This piece ends the turning of a robot's base axis, and is sacrificed in a crash. A hardened lug on the turning shoulder meets it from either side.

Datum: the floor of its pocket, 64 mm from the axis. The pocket is 48.4 mm long along the lug's path and 26 wide, with M6 threads at ±18 mm. The lug is 14 mm wide across its path and reaches down to 29 mm above the floor; its wider foot passes at 38. At its end position the lug's face stands 5 mm from the blade's middle, with a 2 mm pad between, 8 mm high and topping out at 36.

In normal use the drive leans on it with 130 N m, which is 2.0 kN. In a runaway it must absorb 138 J, and it must give way before the lug's seat does, at 25 kN. 1,500 a year, plus spares.

It should bend, not break, so I leave it soft: S235, 15 mm plate, laser cut, with no hardening. The laser gives the whole profile, and only the two 6.6 mm screw holes are drilled through the 11 mm foot.

The lug and the two pads fix the tip at 6 mm wide. Below it the blade widens to 14 mm at the foot, with 3 mm fillets. A straight blade would fold at its root alone. This taper brings the stress nearer to even, so that more of the steel bends and absorbs energy.

At 2.0 kN, acting 32.5 mm above the floor, the highest stress is about 117 MPa just under the tip, against a yield of 235. With 400 MPa over the full section it carries about 10 kN at first. As it leans over, the lug bears on it with its lower edge, 29 mm above the floor, and the load rises to about 15 kN, still under the seat's 25. Whether it takes the whole 138 J is for a crash test. It is 37 mm high and clears the lug's foot by 1 mm. Zinc plated.

The model, in build123d:

```python
"""Stop blade of the base axis, drawn lying flat.

x runs along the lug's path from the blade's middle, y up from the pocket's floor, and z through the plate from one face: the 64 mm radius lies at z = 7.5.
"""

from collections import namedtuple
from build123d import *

PITCH = {2: 0.4, 2.5: 0.45, 3: 0.5, 4: 0.7, 5: 0.8, 6: 1, 10: 1.5}
CLEAR = {2: 2.4, 2.5: 2.9, 3: 3.4, 4: 4.5, 5: 5.5, 6: 6.6, 10: 11}
BLADE_T, BLADE_FOOT, BLADE_ROOT, BLADE_TIP, BLADE_HIGH, BLADE_SCREWS = 15, (48, 11), 14, (6, 9), 37, [(18, 0), (-18, 0)]


def at(x=0, y=0, z=0, way="+Z", turn=0):
    """A frame whose z points the given way."""
    spin = {"+Z": (0, 0, 0), "-Z": (180, 0, 0), "+Y": (-90, 0, 0), "-Y": (90, 0, 0), "+X": (0, 90, 0), "-X": (0, -90, 0)}[way]
    return Location((x, y, z), spin) * Rot(0, 0, turn)


def outline(corners):
    """A sketch through corners: u, v, and a radius where the corner is round."""
    with BuildSketch() as sketch:
        with BuildLine():
            Polyline(*[c[:2] for c in corners], close=True)
        make_face()
        for u, v, r in (c for c in corners if len(c) == 3):
            fillet(sketch.vertices().sort_by_distance((u, v, 0))[0], r)
    return sketch.sketch.face()


def turned(profile):
    """A closed profile of (radius, z) revolved about z."""
    return Solid.revolve(Plane.XZ * outline(profile), 360, Axis.Z)


class Holes(namedtuple("Holes", "name frame points d depth kind through well", defaults=("drill", True, None))):
    """kind: drill, tap or ream. A blind one is drilled past its depth and ends in the drill's point; well is a counterbore."""

    @property
    def drill(self):
        return {"drill": self.d, "tap": self.d - PITCH.get(self.d, 0), "ream": round(self.d - 0.2, 1)}[self.kind]

    @property
    def drilled(self):
        return self.depth + (0 if self.through else {"drill": 0, "tap": 3 * PITCH.get(self.d, 0), "ream": 1}[self.kind])

    def solids(self):
        r, core = self.d / 2, self.drill / 2
        top = [(r, -self.well[1]), (self.well[0] / 2, -self.well[1]), (self.well[0] / 2, 0.5)] if self.well else [(r, 0.5)]
        if self.through:
            low = [(0, -self.depth - 0.3), (r, -self.depth - 0.3)]
        else:
            low = [(0, -self.drilled - 0.6 * core), (core, -self.drilled), *([(core, -self.depth), (r, -self.depth)] if core < r else [])]
        hole = turned([*low, *top, (0, 0.5)])
        return [self.frame * Pos(*p) * hole for p in self.points]


def machined(blank, cuts):
    with BuildPart() as part:
        add(blank)
        for cut in (c for c in cuts if not isinstance(c, Holes)):
            add(cut.solids(), mode=Mode.SUBTRACT)
        if holes := [s for c in cuts if isinstance(c, Holes) for s in c.solids()]:
            add(holes, mode=Mode.SUBTRACT)
    return part.part


BLADE_CUTS = [Holes("fixing screws", at(0, BLADE_FOOT[1], BLADE_T / 2, "+Y"), BLADE_SCREWS, CLEAR[6], BLADE_FOOT[1])]


def stop_blade_flat():
    (long, high), (tip, tip_high) = BLADE_FOOT, BLADE_TIP
    side = [(long / 2, 0, 1), (long / 2, high, 1), (BLADE_ROOT / 2, high, 3), (tip / 2, BLADE_HIGH - tip_high - 0.5), (tip / 2, BLADE_HIGH, 1)]
    return outline(side + [(-c[0], *c[1:]) for c in side[::-1]])


flat = stop_blade_flat()
thick = BLADE_T
cuts = BLADE_CUTS

with BuildPart() as part:
    extrude(flat, thick)

result = machined(part.part, cuts)
```
